- One of the two sides of a hollow, curved grab tine, with a hydraulic cylinder between them. This side is plain; the opposite one also carries the pins' locks.
- Datum: hinge axis, tine open; x outward, z up.
- Hinge pin: 35 mm at (0, 0). Cylinder's rod pin: 30 mm at (377, 76). Both pins are fixed in the sides.
- Cylinder: runs from (72, 93) to the rod pin, up to 80 mm across. The sides should hide it.
- Tip: a 40 mm thick block. Its upper face is at z = -340 and its inner face at x = 658; its point is 65 mm lower.
- Logs need a clear room of 350 mm radius about (304, -340).
- Load: 74 kN from the cylinder and up to 11.3 kN at the tip, shared by both sides.
- 300 a year; mass matters, and tooling money is short.

The tine bends in the plane of this plate, so a flat plate on edge is the lightest form. It is 8 mm S355, laser-cut, which needs no tooling at 300 a year.

The inner edge is an arc of 354 mm radius that clears the logs. The back is an arc of 402 mm from a shifted centre. The plate is thus about 41 mm deep at the tip and 80 mm where the back begins, following the bending moment.

Above the cylinder the edge runs straight from (123, 163) to a rounded crown near the rod pin, high enough to cover the barrel. The inward corner between crown and back is blended with a 250 mm radius, because a sharp one would start a crack.

Round the hinge the plate has a 42 mm radius, so 24.5 mm of metal. The rod pin bears 74 kN / (2 × 8 × 30 mm) = 154 MPa, and at least 30 mm of metal surrounds it. Both holes are reamed in line after welding. The program draws them finished, so the laser must cut them 1 mm smaller, at 34 and 29 mm.

CAD program (OpenSCAD, mm):

```openscad
/*
Side plate, flat on XY: the hinge axis is at the origin, x runs outward, and y is the brief's z.

The points below are measured from the grab's axis and its open tips; HINGE is taken off them.
*/

$fn = 360;
eps = 0.01;

HINGE = [203, 405];
ROD_PIN = [580, 481];
SIDE_T = 8;
ROOT_R = 42;
SHOULDER = [326, 568];
CROWN = [594, 529];
CROWN_R = 30;
BACK_CENTRE = [502, 102];
BACK_R = 402;
BACK_FROM = 66;  // the back begins at this angle about its centre
WINDOW_BLEND = 250;  // radius in the corner between crown and back
TIP_H = 65;
BELLY_CENTRE = [507, TIP_H];
BELLY_R = 354;
HINGE_D = 35;
PIN_D = 30;

function bearing(v) = atan2(v.y, v.x);
function polar(r, a) = r * [cos(a), sin(a)];

// Points along an arc from angle a to angle b, either way round
function arc(centre, r, a, b) =
    let (n = ceil(abs(b - a) * $fn / 360))
    [for (i = [0:n]) centre + polar(r, a + (b - a) * i / n)];

BELLY_TO = bearing(HINGE - BELLY_CENTRE) - acos((ROOT_R + BELLY_R) / norm(HINGE - BELLY_CENTRE));
ROOT_TO = bearing(SHOULDER - HINGE) + acos(ROOT_R / norm(SHOULDER - HINGE));
BACK_TO = asin((TIP_H - BACK_CENTRE.y) / BACK_R);

// A side plate's edge, about the hinge.
module side_outline() {
    back_end = BACK_CENTRE + polar(BACK_R, BACK_FROM);

    // outward normals of the two straight edges that meet at the crown
    window_normal = bearing(CROWN - back_end) - 90;
    top_normal = bearing(SHOULDER - CROWN) - 90;

    // the blend's centre lies outside the plate, touching the back and the window edge
    along = polar(1, window_normal + 90);
    from_back = back_end + polar(WINDOW_BLEND, window_normal) - BACK_CENTRE;
    d = from_back * along;
    slide = -d + sqrt(d * d + pow(BACK_R + WINDOW_BLEND, 2) - from_back * from_back);
    blend_centre = BACK_CENTRE + from_back + slide * along;
    blend_at = bearing(blend_centre - BACK_CENTRE);

    crown_centre = CROWN - polar(CROWN_R / cos((top_normal - window_normal) / 2),
                                 (top_normal + window_normal) / 2);

    translate(-HINGE)
        polygon(concat(
            arc(HINGE, ROOT_R, ROOT_TO, BELLY_TO + 180),
            arc(BELLY_CENTRE, BELLY_R, BELLY_TO, 0),
            arc(BACK_CENTRE, BACK_R, BACK_TO, blend_at),
            // the back's last point is also the blend's first
            [for (i = [1:12])
                blend_centre + polar(WINDOW_BLEND,
                    180 + blend_at + (window_normal - blend_at) * i / 12)],
            arc(crown_centre, CROWN_R, window_normal, top_normal),
            [SHOULDER]
        ));
}

difference() {
    linear_extrude(SIDE_T)
        side_outline();
    translate([0, 0, -eps])
        cylinder(d = HINGE_D, h = SIDE_T + 2 * eps);
    translate([ROD_PIN.x - HINGE.x, ROD_PIN.y - HINGE.y, -eps])
        cylinder(d = PIN_D, h = SIDE_T + 2 * eps);
}
```
